This part carries the lidar of a robotic mower, closes the opening in the lid of its dry electronics room, and cools both lidar and processor. Heights are from the lid's top face, places from the lidar's axis.

- Lid: opening 67 x 66 mm; foam gasket 91 x 86 mm, 2 mm thick, to be squeezed to 1.3. Screws come from inside, on 78 x 52 mm.
- Lidar: 265 g, 6.5 W, base 65 x 65 mm at height 5, on a sheet 0.8 mm thick when squeezed. It has M3 threads on 48 x 36 mm. Its plug needs a 16 x 7 mm passage, 23 mm behind the axis.
- Circuit board below: top face at -16.4, holes on 58 x 55 mm. On the axis it has a 17 x 17 x 1.6 mm processor of 4 W under a soft silicone pad of the same outline, 2 mm thick, to be squeezed to 1.5.
- Room above the lid: 180 mm wide; 15 mm high from 30 ahead to 95 behind, 6 mm high further forward to 65 ahead.
- Air rises past it; 0 to 45 °C, damp. 20,000 a year.

Heat must cross a sealed wall, so the wall itself is metal. Die-cast A380 gives plate, fins, posts and processor column in one shot; only the eight M3 threads are drilled and tapped.

The plate is 172 x 150 mm and 2.9 mm thick, which puts the lidar at its height over both gaskets. Small lands reach 1.3 mm down to the lid, so the screws clamp metal on plastic and the foam keeps its squeeze.

Eighteen rows of fins, 10 mm high at 6.5 mm pitch, stand beside and behind the lidar. With the plate they offer about 0.06 m². At 5 W/m²K, 10.5 W then means some 35 K over the air, which has to be tested at 45 °C.

Four posts carry the board. A column between them ends in a shallow recess that holds the thermal pad in place. It is hollow from above, with a 3.5 mm floor, so that the casting has no thick lump.

The recess is only 0.4 mm deep. That still locates the pad, and leaves a gap of 1.1 mm over the processor. The two together hold some 440 mm³; the pad has 578 mm³ and hardly gives in volume, so about a quarter of it bulges out through the gap, by just under 2 mm on each side, where the column's rim still covers it. A recess of 1.2 mm would leave a gap of only 0.3 mm for this, with extra load on processor and board.

The model, in CadQuery:

```python
"""Lidar seat. It carries the lidar, shuts the lid, and gives the heat of lidar and processor to the air that rises under the shell; z = 0 is its sealing face."""

import math
import cadquery as cq

SIDES = (1, -1)
M3_CLEAR = 3.4
LIDAR_Z = 275
LIDAR_BASE = 65
LIDAR_HOLES = (48, 36)
HUMP_Z = 270
GASKET = 2
SQUEEZE = 0.7
SEAT_LAND = 6
SEAT_SCREWS = (78, 52)
SEAT_POSTS = (58, 55)
SEAT_Z = HUMP_Z + GASKET - SQUEEZE
SINK, FINS, FIN_PITCH, FIN_H = (-86, 86, -60, 90, 10), 18, 6.5, 10  # the seat's finned plate, about the lidar's axis
FLAT_SEAL_SET = 0.8
BOARD_T = 1.6
COMPUTER_AT = (0, 5, 252)
CHIP = (17, 17, 1.6)


def tan(degrees):
    return math.tan(math.radians(degrees))


def grid(w, l, x=0, y=0):
    return [(x + a * w / 2, y + b * l / 2) for a in SIDES for b in SIDES]


def outline(w, l, r):
    sketch = cq.Sketch().rect(w, l)
    return sketch.vertices().fillet(r).reset() if r else sketch


def tapered(w, l, r, z0, z1, draft=1, at=(0, 0)):
    """A drafted block: the outline holds at z0 and shrinks toward z1."""
    inset = abs(z1 - z0) * tan(draft)
    end = outline(w - 2 * inset, l - 2 * inset, r and r - inset)
    return (
        cq.Workplane("XY", origin=(*at, z0))
        .placeSketch(outline(w, l, r), end.moved(cq.Location((0, 0, z1 - z0))))
        .loft(ruled=True)
    )


def boss(d, z0, z1, at=(0, 0), draft=0.75):
    """A drafted round boss that stands on z0 and is d across at its tip z1."""
    return (
        cq.Workplane("XZ")
        .polyline([(0, z0), (d / 2 + abs(z1 - z0) * tan(draft), z0), (d / 2, z1), (0, z1)])
        .close()
        .revolve(360, (0, 0, 0), (0, 1, 0))
        .translate((*at, 0))
    )


SEAT_T = LIDAR_Z - FLAT_SEAL_SET - SEAT_Z
SEAT_POST_Z = COMPUTER_AT[2] + BOARD_T - SEAT_Z
SEAT_PAD_Z = SEAT_POST_Z + CHIP[2] + 1.5
SEAT_THREADS = [*[(x, y, HUMP_Z - SEAT_Z) for x, y in grid(*SEAT_SCREWS)], *[(x, y, SEAT_POST_Z) for x, y in grid(*SEAT_POSTS)]]
SEAT_THREAD_L = 8
LIDAR_LEAD, LIDAR_SLOT = (0, 23), (16, 7, 2)  # it passes the lead's plug

x0, x1, y0, y1, corner = SINK
seat = tapered(x1 - x0, y1 - y0, corner, 0, SEAT_T, 1.5, ((x0 + x1) / 2, (y0 + y1) / 2))

for at in grid(*SEAT_SCREWS):
    seat = seat.union(boss(6.5, 1, 10, at, 2), clean=False)
for x, y, z in SEAT_THREADS:
    seat = seat.union(boss(SEAT_LAND, 1, z, (x, y), 1.5), clean=False)
seat = seat.union(tapered(22, 22, 3, SEAT_PAD_Z - 0.4, 1, -3), clean=False)  # a low rim, so that the squeezed pad can bulge out under it
for s in SIDES:
    seat = seat.union(boss(SEAT_LAND, 1, HUMP_Z - SEAT_Z, (s * 60, 81), 1.5), clean=False)

for y in [k * FIN_PITCH - SEAT_SCREWS[1] / 2 for k in range(FINS)]:
    start, end = LIDAR_BASE / 2 + 3 if y < LIDAR_BASE / 2 + 3 else 11, SINK[1] - 4
    for s in SIDES:
        fin = tapered(end - start, 1.6, 0, SEAT_T + FIN_H, 1, -2, (s * (start + end) / 2, y))
        seat = seat.union(fin, clean=False)

pocket = tapered(15, 15, 2, SEAT_PAD_Z + 3.5, SEAT_T + 1, -3)
chip = tapered(CHIP[0] + 0.3, CHIP[1] + 0.3, 0, SEAT_PAD_Z, SEAT_PAD_Z - 2, -5)
slot = cq.Workplane("XY", origin=(*LIDAR_LEAD, -1)).placeSketch(outline(*LIDAR_SLOT)).extrude(6)
holes = cq.Workplane("XY", origin=(0, 0, -1)).rarray(*LIDAR_HOLES, 2, 2).circle(M3_CLEAR / 2).extrude(6)
for tool in (pocket, chip, slot, holes):
    seat = seat.cut(tool, clean=False)

for x, y, z in SEAT_THREADS:
    thread = cq.Workplane("XY", origin=(x, y, z - 1)).circle(3 / 2).extrude(SEAT_THREAD_L + 2)
    seat = seat.cut(thread, clean=False)

result = seat
```
